- Bearing in which a band hook turns toward the pull; 21 per frame, 21,000 a year.
- The hook's shank is 10 mm rod. It must turn freely without rattling.
- The sleeve is welded along a steel seat that is 30 mm long in the direction of the shank. Datum: the middle of that seat.
- On most seats, screw heads 14 mm across stand 17 mm to each side of the shank's axis.
- A 16 mm spacer bears on one end and a 14.5 mm spring on the other, pressed together with about 60 N, so that friction keeps the hook where it is set.
- Worst load: 1,000 N along the shank's axis, 68 mm out from it.
- Indoors, sweat.

Pulled along its axis, the hook tips in the sleeve with 1,000 N x 68 mm = 68 Nm. Length resists that best, so the sleeve uses all 30 mm of the seat. The end reactions are then about 68 / 0.02 = 3.4 kN.

Pipe of 16 x 3 mm in S235 leaves 2 mm to the screw heads on each side. Its end faces are as wide as the spacer and wider than the spring, so both seat fully and give steady friction.

At 21,000 a year the piece should need little work: it is sawn from pipe, tumbled and welded on. Welding pulls the bore out of round, so the pipe starts at 10 mm inside and is drilled through to 10.5 mm afterwards. That leaves 0.5 mm of play on the rod. It is zinc plated.

The part in CadQuery (millimetres):

```python
"""Hook sleeve. Origin on the bore's axis at one end; the middle of the seat is at z = 15, 8 mm off the axis."""

import cadquery as cq

HOOK_TUBE_D, HOOK_BORE, HOOK_SLEEVE_L = 16, 10.5, 30

result = (
    cq.Workplane("XY")
    .circle(HOOK_TUBE_D / 2)
    .circle(HOOK_BORE / 2)
    .extrude(HOOK_SLEEVE_L)
)
```
